Between a launcher's fixed column and its aimed barrel, this part swings 15° each way and passes 40 mm balls through its middle. Datum: swing axis crossing the balls' centreline; mm.

- Column seats: faces at z ±27.2, bores 6.25 (lower) and 10.25 (upper), each 2.4 deep.
- A lever presses on above, from z 30.1. Its tapered square hole is 7.14 wide and 4.8 deep, turned 45° from x.
- Barrel: pivots 33 ahead and is 51.2 wide. Left pivot, seen from the front: a 5 mm bush. Right: an M4 clamp knob pressing with 440 N.
- The head's round collar, 67 across, starts 11 ahead of the pitch axis. It must be stopped at 30° up and 25° down.
- Balls arrive from a fixed duct behind and must meet no step at any angle.
- Load: 30 N down, 133.5 ahead of the swing axis.
- 20,000 a year.

Journals, ears and a ball guide that gets knocked want a tough plastic, so this is polycarbonate, moulded in one piece. Being one piece also keeps the two axes square to each other.

It is an open frame. The rear hole narrows from 48 to 45 mm as a funnel, which gathers the ball when the frame is turned. Rails then carry it on: the side ones are 42.2 mm apart, and the lowest ends in a finger only 3.5 mm short of the pitch axis, so the ball is supported almost into the barrel.

The load gives 30 x 133.5 / 56.8 = 71 N on each journal. On the 6 mm one, 1.25 mm from its collar, that is about 4 MPa. The upper is 10 mm, because it carries the square for the lever; a core hole keeps its wall even.

The ears are about 2 mm thick; the knob squeezes the right one against the barrel and doesn't bend it. The front edges of top and bottom are cut to different lengths, so that the head's collar meets them at 30° and 25°.

The model, in build123d:

```python
"""Gimbal."""

from functools import cache
from math import cos, radians, sin, tan
from build123d import *

THIN = 2.0
DRAFT = 0.6
BARREL_Z = 243
WINDOW = 27.2
PIN_D = 6
TOP_PIN_D = 10
PIN_CORE = 3.6
SQUARE = 7.2
SQUARE_H = 4.8
SQUARE_DRAFT = 1.5
LEVER_ANGLE = 45
LEVER_Z = 273.1
PIVOT, GIMBAL_HALF, GIMBAL_H, GIMBAL_BACK, EAR_R, EAR_IN, EAR_OUT = 33, 28, 26.2, 4.5, 10, 25.7, 27.7
PITCH_UP = 30
PITCH_DOWN = 25
TAB = 3.7
TAB_BACK = 6.5
PIVOT_BUSH = (5, 2.5)
CHEEK_MARKS, CHEEK_MARK_D = [(-12, s * 19.5) for s in (-1, 1)], 6
THROAT, FUNNEL, RAIL, RAIL_RISE, RAIL_W, RAIL_RAMP, FINGER = 22.5, 1.5, 21.1, 0.4, 2, 5.5, PIVOT - 3.5  # the ball's way through the gimbal; the lower rail ends in a finger
NOTCH = [(10.5, 7.4 - PIVOT), (16, -PIVOT - 10)]  # in the gimbal's top and bottom, where the barrel's tube swings
COLLAR = (11, 29.5)


def polar(r, angle, centre=(0, 0)):
    return centre[0] + r * cos(radians(angle)), centre[1] + r * sin(radians(angle))


def slope(angle):
    return tan(radians(angle))


def level(z):
    return Plane.XY.offset(z)


def across(x):
    return Plane.YZ.offset(x)


def ahead(t):
    return Plane.XZ.offset(t)


def outline(corners, radius=0):
    """A sketch through corners (u, v), or (u, v, radius) where one has a radius of its own."""
    with BuildSketch() as sketch:
        with BuildLine():
            Polyline([c[:2] for c in corners], close=True)
        make_face()
        for c in corners:
            if r := c[2] if len(c) > 2 else radius:
                fillet(sketch.vertices().sort_by_distance(c[:2])[0], r)
    return sketch.sketch


def mirrored(half):
    return half + [(-c[0], *c[1:]) for c in reversed(half)]


def rectangle(u0, u1, v0, v1, radius=0):
    return outline([(u0, v0), (u1, v0), (u1, v1), (u0, v1)], radius)


def drafted(sketch, plane, height, draft=DRAFT):
    """The sketch, laid on a plane and extruded (backward if height is negative), narrowing as it goes."""
    solid = Solid.extrude(sketch.face(), (0, 0, height))
    if draft:
        solid = solid.draft(solid.faces().sort_by(Axis.Z)[1:-1], Plane.XY, draft if height > 0 else -draft)
    return solid.moved(plane.location)


def raise_from(sketch, plane, height, draft=DRAFT, mode=Mode.ADD):
    add(drafted(sketch, plane, height, draft), mode=mode)


def sink_from(sketch, plane, depth, draft=DRAFT):
    raise_from(sketch, plane, depth, draft, Mode.SUBTRACT)


def cones(spots, d, plane, height, draft):
    way = plane.z_dir * (1 if height > 0 else -1)
    feet = [Plane(plane.from_local_coords(spot), x_dir=plane.x_dir, z_dir=way) for spot in spots]
    return [Solid.make_cone(d / 2, d / 2 - abs(height) * slope(draft), abs(height), f) if draft else Solid.make_cylinder(d / 2, abs(height), f) for f in feet]


def posts(spots, d, plane, height, draft=DRAFT, mode=Mode.ADD):
    """Round bosses, of diameter d where they stand on the plane."""
    add(cones(spots, d, plane, height, draft), mode=mode)


def holes(spots, d, plane, depth, draft=0):
    posts(spots, d, plane, depth, draft, Mode.SUBTRACT)


def turned(profile, mode=Mode.ADD):
    """Revolves corners (radius, z) about the z axis."""
    revolve(Plane.XZ * outline(profile), Axis.Z, mode=mode)


AXIS = [(0, 0)]
M4 = 4


def on_side(s, x):
    return across(s * x)


def square(grow=0.0):
    """The end of the gimbal's upper journal, which carries and clocks the lever."""
    with BuildSketch() as sketch:
        Rectangle(SQUARE + 2 * grow, SQUARE + 2 * grow)
        chamfer(sketch.vertices(), 0.7)
    return sketch.sketch


GIMBAL_IN = GIMBAL_H - 2.55  # half the height inside, at the front edges
PIN_SHOULDER, PIN_FOOT, EAR_HOLES = LEVER_Z - BARREL_Z, -GIMBAL_H - 4.6, (PIVOT_BUSH[0] + 0.2, M4 + 0.2)


def stop_edge(angle):
    """The front edge of the gimbal's top or bottom wall, which the head's collar meets at that pitch."""
    height, collar = GIMBAL_H - (PIVOT - GIMBAL_BACK - 1) * slope(DRAFT), COLLAR[0] + 12.5 * slope(DRAFT)
    return -PIVOT + (height * sin(radians(angle)) - collar) / cos(radians(angle))


def funnel():
    """The gimbal's hole, which gathers the ball from the column at any sweep."""
    with BuildPart(mode=Mode.PRIVATE) as hole:
        turned([(0, GIMBAL_BACK), (THROAT + FUNNEL, GIMBAL_BACK), (THROAT, GIMBAL_BACK + FUNNEL), (THROAT, GIMBAL_BACK + THIN), (0, GIMBAL_BACK + THIN)])
    return hole.part.moved(Location(ahead(0)))


def rail(angle, inner, end):
    """It rises from the gimbal's hole, at that angle from +x, and carries the ball on toward the barrel."""
    start, outer = GIMBAL_BACK + THIN - 0.5, GIMBAL_H - 1 if angle % 180 else EAR_OUT - 1
    radial = Plane((0, 0, 0), x_dir=(cos(radians(angle)), 0, sin(radians(angle))), z_dir=(0, -1, 0))
    ramp = outline([(THROAT + 0.1, start), (inner, start + RAIL_RAMP), (inner, end), (outer, end), (outer, start)])
    side = Plane(radial.y_dir * RAIL_W, x_dir=radial.x_dir, z_dir=-radial.y_dir)
    return drafted(rectangle(inner - 0.05, outer, -RAIL_W / 2, RAIL_W / 2), radial.offset(start), end - start) & drafted(ramp, side, 2 * RAIL_W, 0)


@cache
def make_gimbal():
    reach, wall = PIVOT + EAR_R + 1, GIMBAL_BACK + THIN
    grow = (EAR_R + 1) * slope(DRAFT)
    with BuildSketch() as cheeks:
        with BuildLine():
            up, down = (stop_edge(PITCH_UP), GIMBAL_IN - 0.5), (stop_edge(PITCH_DOWN), 0.5 - GIMBAL_IN)
            nose = [polar(EAR_R, a, (-PIVOT, 0)) for a in (125, 180, 235)]
            Polyline(nose[0], up, (up[0], 30), (0, 30), (0, -30), (down[0], -30), down, nose[2])
            ThreePointArc(*nose)
        make_face()
    with BuildPart() as part:
        raise_from(rectangle(-GIMBAL_HALF, GIMBAL_HALF, -GIMBAL_H, GIMBAL_H, 1.5), ahead(GIMBAL_BACK), reach - GIMBAL_BACK)
        sink_from(rectangle(-EAR_IN - grow, EAR_IN + grow, -GIMBAL_IN - 0.16, GIMBAL_IN + 0.16, 1), ahead(reach), wall - reach)
        raise_from(cheeks.sketch, across(-30), 60, 0, Mode.INTERSECT)
        add(funnel(), mode=Mode.SUBTRACT)
        sink_from(outline(mirrored(NOTCH)), level(-30), 60, 0)
        add([rail(0, RAIL, PIVOT - EAR_R - 0.5), rail(180, RAIL, PIVOT - EAR_R - 0.5), rail(270, RAIL - RAIL_RISE, FINGER)])
        for s, pin in ((-1, PIN_D), (1, TOP_PIN_D)):  # tabs and thrust collars on the sweep axis
            tab = drafted(outline(mirrored([(11.5, -GIMBAL_BACK - FUNNEL), (6.5, TAB_BACK, 5.5)])), level(s * GIMBAL_H), -s * 5, 0)
            add(tab & drafted(rectangle(-12, 12, s * (GIMBAL_H - 0.02), s * (GIMBAL_H - TAB + 0.5)), ahead(GIMBAL_BACK + FUNNEL), -14))
            posts(AXIS, pin + 2.2, level(s * (GIMBAL_H - 0.5)), s * (WINDOW - GIMBAL_H + (0.35 if s > 0 else 0.45)), 0)
        for end in (0.5 - TAB_BACK, -NOTCH[0][1] - 1.5):  # the upper rail carries on the bend's roof
            raise_from(rectangle(-RAIL_W / 2, RAIL_W / 2, RAIL + RAIL_RISE, GIMBAL_H - 1), ahead(wall), end - wall)
        posts(AXIS, PIN_D, level(-GIMBAL_H), PIN_FOOT + GIMBAL_H, 0)
        posts(AXIS, TOP_PIN_D, level(GIMBAL_H), PIN_SHOULDER - GIMBAL_H, 0)
        raise_from(square(), Plane((0, 0, PIN_SHOULDER), x_dir=polar(1, LEVER_ANGLE)), SQUARE_H, SQUARE_DRAFT)
        holes(AXIS, PIN_CORE, level(PIN_SHOULDER + SQUARE_H), GIMBAL_H - PIN_SHOULDER - SQUARE_H, 1)
        for s, d in zip((-1, 1), EAR_HOLES):
            holes([(-PIVOT, 0)], d, on_side(s, 30), -s * 6)
            holes(CHEEK_MARKS, CHEEK_MARK_D, on_side(s, GIMBAL_HALF), -s * 0.4, 10)  # round dimples in the cheek's corners
    return part.part


result = make_gimbal()
```
